- The fixed rubbing plate of a holding brake inside a motor.
- Datum: its rubbing face and the shaft axis; y is up.
- A friction ring 58 to 68 mm across presses on it with 456 N and up to 5.8 N m, at standstill. The disc's 45 mm boss passes through the plate and turns.
- Three spacers, 6.3 across, meet the rubbing face 37.6 from the axis at 45°, 165° and 285°. M3 countersunk screws, heads 6.7 across, hold the plate to them from the other side.
- Beyond the plate, resin begins 4.2 mm from the rubbing face.
- Motor leads 2.2 mm thick cross above it, centred 42 over the axis.
- The housing's bore is 92 mm.
- 20,000 a year.

Only 4.2 mm lies between friction disc and resin, which rules out raised screw heads and thick plate. I blank it from 3 mm S235 sheet and grind the rubbing face until the plate is 2.8 mm thick. The countersinks are 1.7 mm deep, so 1.1 mm of straight hole remains beneath them, and the flush heads leave 1.4 mm of air to the resin.

The outside is 84 mm, which leaves a 1 mm rim outside each countersink. The countersinks open on the far face, and on the rubbing side only a 3.4 mm hole shows, starting 35.9 mm from the axis. The lining ends at 34 and never runs over an edge. A 48 mm bore gives the turning boss 1.5 mm all round.

A full circle would reach 42 mm up, straight into the leads. A flat at 39 mm clears them by 1.9 mm. The holes are drilled and countersunk in a jig after blanking.

CAD program (CadQuery, mm):

```python
"""Brake plate. z = 0 on the countersunk face; the rubbing face lies at z = 2.8."""

import math
import cadquery as cq

CLEARANCE = {2: 2.2, 3: 3.4, 4: 4.5, 5: 5.5}
SPACER_ANGLE = 45
PLATE_T = 2.8
SPACER_AT = 37.6
PLATE_D = 84
PLATE_BORE = 48
PLATE_FLAT = 39
SINK_D = 6.8


def polar(r, degrees):
    return r * math.cos(math.radians(degrees)), r * math.sin(math.radians(degrees))


SPACERS = [polar(SPACER_AT, SPACER_ANGLE + 120 * k) for k in range(3)]


def make_tube(outside, inside, length):
    return cq.Workplane("XY").circle(outside / 2).circle(inside / 2).extrude(length)


beyond_flat = (
    cq.Workplane("XY")
    .center(0, PLATE_FLAT + PLATE_D / 2)
    .rect(PLATE_D, PLATE_D)
    .extrude(PLATE_T)
)

# The YX plane faces down, so its local points are (y, x)
plate = (
    make_tube(PLATE_D, PLATE_BORE, PLATE_T)
    .cut(beyond_flat)
    .copyWorkplane(cq.Workplane("YX"))
    .pushPoints([(y, x) for x, y in SPACERS])
    .cskHole(CLEARANCE[3], SINK_D, 90)
)

result = plate
```
